A belt-driven carriage runs on three grooved rollers between two rods. The middle roller must be adjustable, so that play can be taken out on the finished machine. Your part sits between its stud and the carriage and makes that adjustment. There are three per machine, 90 a year.

The stud is 8 mm. The carriage has a reamed 12 mm hole with a land 5 mm long. On the roller's side the hole opens into a recess, 3 mm deep and 62 mm wide, open at the top; a thin spanner can reach in there. A spacer of 16 mm diameter on the stud presses on your part. On the other side an 18 mm conical washer and a nut pull everything tight against the land, and that grip alone must keep the setting.

About half a millimetre of adjustment each way is enough. The roller carries up to 250 N. Fine dust gets everywhere.

Turning an offset bore inside a round hole gives a fine setting with one part. The bush is turned from 11SMnPb30, its hexagon is milled, and the 8 mm bore is reamed in a jig, 0.5 mm off centre. Half a turn moves the roller by 1 mm in all.

The shank is 11.97 mm, which turns freely in the 12 mm hole. Its thinnest wall is 11.97 / 2 - 4 - 0.5 = 1.5 mm, enough for 250 N on a bush that the hole supports all round.

The shank is 4.6 mm long in a 5 mm land. The washer therefore bears on the carriage and not on the bush, and the nut clamps the head hard against the land. A longer shank would leave the bush loose.

The head is a hexagon of 17 mm, 3 mm thick, flush with the recess. At that width it still supports the whole 16 mm spacer when this sits 0.5 mm off centre. The finish is blackened, which adds no thickness to the fit.

The model, in build123d:

```python
"""Eccentric bush."""

from functools import cache
from build123d import *

ON = (Align.CENTER, Align.CENTER, Align.MIN)
SLIP = 0.03
LEAD_IN = 0.4
ROLLER = (8, 24, 11)
ECCENTRIC = 0.5
BUSH_D, BUSH_L, BUSH_HEX, BUSH_HEAD = 12, 4.6, 17, 3


def boss(d, z, *centres, mode=Mode.ADD):
    with Locations(*[(x, y, min(z)) for x, y, *_ in centres or [(0, 0)]]):
        Cylinder(d / 2, abs(z[1] - z[0]), align=ON, mode=mode)


def bore(d, z, *centres):
    boss(d, z, *centres, mode=Mode.SUBTRACT)


def hexagon(flats, z, mode=Mode.ADD):
    with BuildSketch(Plane.XY.offset(min(z))) as outline:
        RegularPolygon(flats / 2, 6, major_radius=False)
    extrude(outline.sketch, abs(z[1] - z[0]), mode=mode)


@cache
def make_eccentric_bush():
    with BuildPart() as bush:
        boss(BUSH_D - SLIP, (-BUSH_L, 0))
        chamfer(bush.edges().sort_by(Axis.Z)[0], LEAD_IN)
        hexagon(BUSH_HEX, (0, BUSH_HEAD))
        bore(ROLLER[0], (-BUSH_L, BUSH_HEAD), (ECCENTRIC, 0))
    return bush.part


result = make_eccentric_bush()
```
